On the roof of a cutting carriage, one small base holds the post that carries the gas hoses and the gland where the mains cord enters.

Datum: the centre of the 10 mm cord hole in the roof; x along the carriage, y across.
- Seat: a milled pad from x = −36.7 to 26.7 mm, y within ±12.7 mm.
- Two M5 screws come up through the roof at (−14, 7) and (13, 7), reaching 6.5 mm above the pad.
- Cord gland: M12 × 1.5, 13 mm of thread, entering from above over the cord hole.
- Post: 6 mm stainless rod, upright at x = −27, y = 0. It must be removable and must not turn.
- The hoses pull up to 10 N sideways, 136 mm above the pad.
- Outdoors or in a workshop, with spatter; 400 a year.

A plain block of 6061-T6, 62 × 24 × 13 mm, does both jobs. It is milled from both faces and anodised. The height matches the gland's 13 mm thread, which is tapped right through so the cord passes straight into the roof.

The post stands in a 6.1 mm hole, 10 mm deep, leaving a 3 mm floor. An M4 set screw from the side clamps it, so it neither turns nor lifts and comes out with one key.

The roof screws enter blind M5 threads, 8 mm deep, from below; no screw shows on top and no water path opens. The side pull gives 10 N × 136 mm = 1.36 N m. In the worse direction the block pivots on the edge only 5 mm from the screws, so each takes about 136 N, which is little for M5 in aluminium.

The model, in CadQuery:

```python
"""Post block, seated on z = 0 with z up. The brief's datum, the centre of the cord hole, is at x = 174, y = 0 here."""

import cadquery as cq

BLOCK_X, BLOCK_W, BLOCK_H = (138, 200), 24, 13
BLOCK_SCREWS = [(160, 7), (187, 7)]
POST_X = 147
POST_D = 6
POST_IN = 10
CORD_X = 174
CORD_D = 12
SCREW_D, SCREW_PITCH, SCREW_DEPTH = 5, 0.8, 8
LEAD = 0.3


def blind_tap(d, pitch, depth, lead):
    """The cutter for a blind tapped hole, from z = 0 upwards."""
    tap_drill = round(d - pitch, 1)
    floor = depth + 2 * pitch
    return (
        cq.Workplane("XZ")
        .polyline([
            (0, 0),
            (d / 2 + lead, 0),
            (d / 2, lead),
            (d / 2, depth),
            (tap_drill / 2, depth),
            (tap_drill / 2, floor),
            (0, floor + 0.3 * tap_drill),
        ])
        .close()
        .revolve(360, (0, 0), (0, 1))
    )


block = (
    cq.Workplane("XY", origin=(sum(BLOCK_X) / 2, 0, 0))
    .box(BLOCK_X[1] - BLOCK_X[0], BLOCK_W, BLOCK_H, centered=(True, True, False))
    .edges("|Z")
    .fillet(2)
)

# Post and cord holes, from the top
block = (
    block.faces(">Z")
    .workplane(origin=(0, 0, BLOCK_H))
    .pushPoints([(POST_X, 0)])
    .cskHole(POST_D + 0.1, POST_D + 0.1 + 2 * LEAD, 90, depth=POST_IN)
    .faces(">Z")
    .workplane(origin=(0, 0, BLOCK_H))
    .pushPoints([(CORD_X, 0)])
    .cskHole(CORD_D, CORD_D + 2 * LEAD, 90)
)

# Set screw, from the side into the post hole
block = (
    block.faces("<Y")
    .workplane(origin=(POST_X, -BLOCK_W / 2, 7))
    .hole(4, depth=10)
)

# Block screws, from below
screw_hole = blind_tap(SCREW_D, SCREW_PITCH, SCREW_DEPTH, LEAD)
for x, y in BLOCK_SCREWS:
    block = block.cut(screw_hole.translate((x, y, 0)))

result = block
```
